Design the left side panel of a toy flying motorcycle. It covers the flank behind the front wheel, shows an air scoop there, and runs back as a narrow strip to the tail cover at x = 27.4, z 47. Datum: floor z = 0, middle plane, x toward the tail from midway between the wheels.

- Body: a flat side 6.8 mm out, with a 0.7 mm wall. Above it a rounded flank swells to 11.7 mm out.
- Holes in the flat side: 1.3 mm round at x -16.6, z 29; a 1.9 x 1.3 mm slot at x 17.5, z 42.9, pointing at the first.
- Front wheel: centre x -39, z 23.5. At 6.9 mm out its radius is 20.3 mm.
- The rider's leg crosses the strip and leaves 0.86 mm above the flank.
- Propeller blades reach x = -25 at 15 mm out, z 34.

Loads are handling and falls from 1 m. Quantity: 200,000 a year. Keep it light.

The leg leaves 0.86 mm over the flank. A 0.7 mm wall lying 0.08 mm off the body fits there with 0.08 mm to spare, so I use that wall everywhere but in the scoop's rim. The panel is injection moulded in PP and drawn sideways, as its outer faces look outward. Cut straight along the pull, the scoop's rim, about 5 mm high at the front, would have no draft and would scrape along the mould. So the panel's whole outline leans in by 1° from the flat side outward, which is 0.09 mm over that height.

Two pegs of 1.39 mm press into the 1.3 mm holes. Each ends in a barb 1.52 mm across that catches behind the body's wall, so no fastening shows outside. The pegs are twice as thick as the panel's wall, though, and may leave faint sink marks. In the mould each barb is an undercut of 0.065 mm all round, and the soft PP is forced out past it. The front peg is about 5 mm long because it starts inside the scoop, which stands off the body. A straight peg of that length would have no draft either: from the body's face up to the scoop's wall, 4.1 mm, it thickens by 0.5° a side, to 1.46 mm at its root. In the hole it stays 1.39 mm.

The scoop is faceted and hollow, with the same wall in its facets and a rim 0.7 to 1.5 mm thick, and reaches 13 mm out. That keeps it more than 3 mm clear of the blades. The front edge is an arc of 20.5 mm radius about the wheel's centre and just clears the wheel's shoulder. From the scoop back, the strip is 1.8 mm high on the flat side and 1.6 mm over the flank, where both its edges have leaned in further.

The part in CadQuery (millimetres):

```python
"""Side panel left."""

import math
import cadquery as cq

WALL = 0.7
LID = 0.7  # the panel's wall, in PP
DRAFT = 1.5
GAP = 0.08  # between a cover and what it lies on
PAST = 1.0  # how far the forms run past the middle plane
LEAN_OF_DRAFT = math.tan(math.radians(DRAFT))
RING_X = 39
RING_R = 23.5
FRAME_HALF = 6.8
FLANK = [(-34, 39, 50.1, 11.5, 45, 3, 3), (-27, 34, 52.2, 11.7, 44.5, 2.6, 3), (-20, 28, 55.3, 11.7, 43.5, 2.3, 2.7), (-12, 26, 58.6, 11.6, 43, 2.2, 2.4), (-4, 28, 58.8, 11.2, 43.5, 2.2, 2.4), (4, 32, 56.5, 9.8, 45, 2.2, 2.4)]
FLANK_END = 8
PANEL_R = 20.5  # its front edge follows the front wheel
PANEL_ANGLES = (8, 72)
PANEL_NOSE, PANEL_CORNER, PANEL_TIP, PANEL_REAR = (-31.6, 45.0), (-23.6, 39.3), (-16.4, 7.9, 20.8), (-6.4, 9.0, 30.2)
PANEL_ARCH = [(-11.5, 41.3), (-2, 39.3)]
PANEL_RAIL = [(9, 38.4), (19, 42.6), (27.4, 47.2)]  # its lower edge
PANEL_STRIP = 1.8
SCOOP_TOP, SCOOP_PEAK, SCOOP_FRONT = (-19.2, 13.0, 37.8), (-13.4, 12.0, 31.4), (-18.8, 11.8, 28.1)
SCOOP_NOSE, SCOOP_BROW = (-23.4, 12.7, 36.4), (-19.4, 11.5, 39.2)
SCOOP_BACK = (-13.2, 33.0)
PANEL_PEGS, PANEL_PEG_D = [(-16.6, 29), (17.5, 42.9)], 1.3
TIGHT = 0.09
BARBED = 0.22
RIM_DRAFT, PEG_DRAFT = 1.0, 0.5  # of the panel's outline, and of the pegs outside their holes


def at(x, out, z):
    return cq.Vector(x, -out, z)


def grown(points, by):
    """A polygon with every side moved outward."""
    corners = [cq.Vector(*p) for p in points]
    sides = list(zip(corners, corners[1:] + corners[:1]))
    way = math.copysign(1, sum(a.cross(b).z for a, b in sides))
    normals = [(b - a).normalized().cross(cq.Vector(0, 0, way)) for a, b in sides]
    return [(p + (m + n) * (by / (1 + m.dot(n)))).toTuple()[:2] for p, m, n in zip(corners, normals[-1:] + normals, normals)]


def plinth(points, start, end, grow=0.0):
    """A side outline drawn out with draft: it has its size at the start and narrows toward the end."""
    loss = abs(end - start) * LEAN_OF_DRAFT * 0.7
    wires = [cq.Wire.makePolygon([at(x, out, z) for x, z in grown(points, by)], close=True) for out, by in ((start, grow), (end, grow - loss))]
    return cq.Workplane(obj=cq.Solid.makeLoft(wires, True))


def facet(a, b, c, outward):
    """The plane through three corners (x, out, z)."""
    a, b, c = at(*a), at(*b), at(*c)
    normal = (b - a).cross(c - a)
    return cq.Plane(a, normal=normal if normal.dot(at(*outward)) > 0 else normal * -1)


def evened(rows, count):
    """Rows at even steps, on curves that pass through the given ones and never overshoot them."""
    steps = [math.hypot(b[0] - a[0], max(abs(v - u) for u, v in zip(a[1:4], b[1:4]))) for a, b in zip(rows, rows[1:])]
    rates = [[(v - u) / h for u, v in zip(a, b)] for a, b, h in zip(rows, rows[1:], steps)]
    slopes = [rates[0], *([2 * p * q / (p + q) if p * q > 0 else 0 for p, q in zip(a, b)] for a, b in zip(rates, rates[1:])), rates[-1]]
    for i in range(count):
        s, k = i * sum(steps) / (count - 1), 0
        while k < len(steps) - 1 and s > steps[k]:
            s, k = s - steps[k], k + 1
        t, h = s / steps[k], steps[k]
        yield [(1 + 2 * t) * (1 - t) ** 2 * a + t * (1 - t) ** 2 * h * p + t * t * (3 - 2 * t) * b + t * t * (t - 1) * h * q for a, b, p, q in zip(rows[k], rows[k + 1], slopes[k], slopes[k + 1])]


def pole_curve(poles):
    """A cubic spline with the given poles, on even knots: drawn through its points at the knots."""
    last = len(poles) - 3
    points = [poles[0]]
    for k in range(1, last):
        a, b, c = poles[k:k + 3]
        low, high = max(k - 2, 0), min(k + 2, last)
        before = a + (b - a) * ((k - low) / (k + 1 - low))
        after = b + (c - b) * (1 / (high - k + 1))
        points.append((before + after) * 0.5)
    points.append(poles[-1])
    tangents = [(poles[1] - poles[0]) * 3, (poles[-1] - poles[-2]) * 3]
    return cq.Edge.makeSpline(points, tangents=tangents, parameters=[float(k) for k in range(last + 1)], scale=False)


def hull(rows, inset=0.0, ends=(0, 0)):
    """A lofted bulge that lies across the middle plane, along x. Rows: (along, low, high, rise, crest, fullness low, fullness high).
    Each section is an arch on a drafted skirt down past the middle plane. ends: the depth of a dome beyond each end, 0 for a flat end."""
    rate = lambda k, i: (rows[min(k + 1, len(rows) - 1)][i] - rows[max(k - 1, 0)][i]) / (rows[min(k + 1, len(rows) - 1)][0] - rows[max(k - 1, 0)][0])
    rows = [[r[0], r[1] + inset * math.hypot(1, rate(k, 1)), r[2] - inset * math.hypot(1, rate(k, 2)), r[3] - inset * math.hypot(1, rate(k, 3)), *r[4:]] for k, r in enumerate(rows)]
    rows = [[*r[:4], min(max(r[4], 0.8 * r[1] + 0.2 * r[2]), 0.2 * r[1] + 0.8 * r[2]), *r[5:]] for r in rows if r[3] > 0.3 and r[2] - r[1] > 0.6]
    for way, depth in zip((-1, 1), ends):
        rows = rows[::way]
        s, low, high, rise, crest, *rest = rows[-1]
        if depth:
            rows += [[s + way * (depth - inset) * math.sqrt(1 - f * f), crest + (low - crest) * f, crest + (high - crest) * f, rise * f, crest, *rest] for f in (0.9, 0.75, 0.55, 0.35, 0.2, 0.08)]
        else:
            rows[-1][0] -= way * inset
        rows = rows[::way]
    first, last, wires = rows[0][0], rows[-1][0], []
    for s, low, high, rise, crest, full_low, full_high in evened(rows, 22):
        arch = []
        for k in range(9):
            cos, sin, full = math.cos(k * math.pi / 8), abs(math.sin(k * math.pi / 8)), full_low if k < 4 else full_high
            swell = 1 + 0.026 * (2 / full) ** 2
            arch.append((crest + ((low if k < 4 else high) - crest) * swell * round(abs(cos), 9) ** (2 / full), rise * swell * round(sin, 9) ** (2 / full)))
        drop = min(0.4 * rise, PAST / 3)
        skirt = [-drop, (-drop - PAST) / 2, -PAST]
        arch = [(arch[0][0], h) for h in skirt[::-1]] + arch + [(arch[-1][0], h) for h in skirt]
        poles = []
        for k, (v, h) in enumerate(arch):
            spread = -LEAN_OF_DRAFT * h
            wider = spread * (-1 if k < 7 else 1) * (1 if h <= 0 else min(1, abs(v - crest) / max(high - low, 1) * 2))
            poles.append(at(s + spread * (2 * (s - first) / (last - first) - 1), h, v + wider))
        wires.append(cq.Wire.assembleEdges([pole_curve(poles), cq.Edge.makeLine(poles[-1], poles[0])]))
    return cq.Workplane(obj=cq.Solid.makeLoft(wires))


def round_ring(end, radius, angle):
    """A point of the side view, by radius and angle about the front (-1) or rear (1) wheel."""
    return end * RING_X + radius * math.cos(math.radians(angle)), RING_R + radius * math.sin(math.radians(angle))


def peg(x, z, d, out):
    """A peg from its root in the panel to the head that has passed a hole of diameter d; it catches behind the wall."""
    behind = FRAME_HALF - WALL
    r = (d + TIGHT) / 2
    root = r + (out - FRAME_HALF) * math.tan(math.radians(PEG_DRAFT))  # thickens from the body's face outward
    profile = [(0, behind - out), (root, behind - out), (r, -WALL), (r, 0.1), ((d + BARBED) / 2, 0.18), ((d + BARBED) / 2, 0.3), (d / 2 - 0.18, 0.85), (0, 0.85)]
    return cq.Workplane("XY", origin=(x, -behind, z)).polyline(profile).close().revolve(360, (0, 0, 0), (0, 1, 0))


def panel_outline(out, inset=0.0):
    """The panel in the side view, so far to the left of the middle, with every edge moved inward."""
    front = [round_ring(-1, PANEL_R, a) for a in (PANEL_ANGLES[0], sum(PANEL_ANGLES) / 2, PANEL_ANGLES[1])]
    flat, lower = lambda corner: (corner[0], corner[2]), lambda p: (p[0], p[1] - PANEL_STRIP)
    rail_top = [(x, z + PANEL_STRIP) for x, z in PANEL_RAIL]
    strip = [*PANEL_ARCH, *rail_top, *PANEL_RAIL[::-1], lower(PANEL_ARCH[1]), lower(PANEL_ARCH[0])]
    corners = grown([*front, PANEL_NOSE, PANEL_CORNER, *strip, flat(SCOOP_TOP), SCOOP_BACK, flat(PANEL_REAR), flat(PANEL_TIP)], -inset)
    return (
        cq.Workplane("XZ", origin=(0, -out, 0))
        .moveTo(*corners[0])
        .threePointArc(*corners[1:3])  # along the wheel
        .lineTo(*corners[3])
        .lineTo(*corners[4])
        .threePointArc(*corners[5:7])  # over the strip's arch
        .polyline(corners[7:14], includeCurrent=True)
        .threePointArc(*corners[14:16])  # back under the arch
        .threePointArc(*corners[16:18])  # behind the scoop
        .lineTo(*corners[18])
        .close()
        .val()
    )


def panel_trim(end=14):
    """The outline drawn out past the scoop: it has its size at the flat side and leans in from there, so that the rim leaves the mould."""
    levels = ((FRAME_HALF, 0), (end, (end - FRAME_HALF) * math.tan(math.radians(RIM_DRAFT))))
    return cq.Workplane(obj=cq.Solid.makeLoft([panel_outline(out, inset) for out, inset in levels], True))


def scoop(inset=0.0):
    """The faceted air scoop: all that lies behind its planes."""
    planes = [
        facet(SCOOP_TOP, SCOOP_PEAK, SCOOP_FRONT, (0, 1, 0)),
        facet(SCOOP_FRONT, SCOOP_PEAK, PANEL_TIP, (0, 1, 0)),
        facet(SCOOP_PEAK, PANEL_REAR, PANEL_TIP, (0, 1, 0)),
        facet(SCOOP_TOP, SCOOP_PEAK, PANEL_REAR, (0, 1, 0)),
        facet(SCOOP_TOP, SCOOP_NOSE, SCOOP_BROW, (0, 1, 1)),
        cq.Plane((-26, 0, 10), normal=(-1, -LEAN_OF_DRAFT, 0)),
    ]
    form = cq.Workplane("XY").box(140, 30, 100, centered=False).translate((-70, -35, -5))
    for plane in planes:
        form = form.cut(cq.Workplane(plane).workplane(offset=-inset).rect(400, 400).extrude(200))
    return form


def scoop_room(inset):
    corners = [round_ring(-1, PANEL_R, a) for a in (14, 26, 40)] + [(SCOOP_TOP[0], SCOOP_TOP[2]), (SCOOP_BACK[0] - 0.6, SCOOP_BACK[1] - 0.4), (PANEL_REAR[0], PANEL_REAR[2]), (PANEL_TIP[0], PANEL_TIP[2])]
    return scoop(inset).intersect(plinth(corners, 5.5, 14, -inset - 0.1))


def panel_bed(rise):
    """Flank and frame, so much higher."""
    frame = cq.Workplane("XY").box(80, FRAME_HALF + rise + 2, 50, centered=False).translate((-40, -FRAME_HALF - rise, 10))
    return hull(FLANK, -rise, (0, FLANK_END)).union(frame)


def make_side_panel_left():
    panel = (
        panel_bed(GAP + LID)
        .union(scoop())
        .intersect(panel_trim())
        .cut(scoop_room(LID))
        .cut(panel_bed(GAP))
    )
    for (x, z), out in zip(PANEL_PEGS, (SCOOP_FRONT[1] - 0.51, FRAME_HALF + 0.5)):  # each root ends inside the panel's wall
        panel = panel.union(peg(x, z, PANEL_PEG_D, out))
    return panel


result = make_side_panel_left()
```
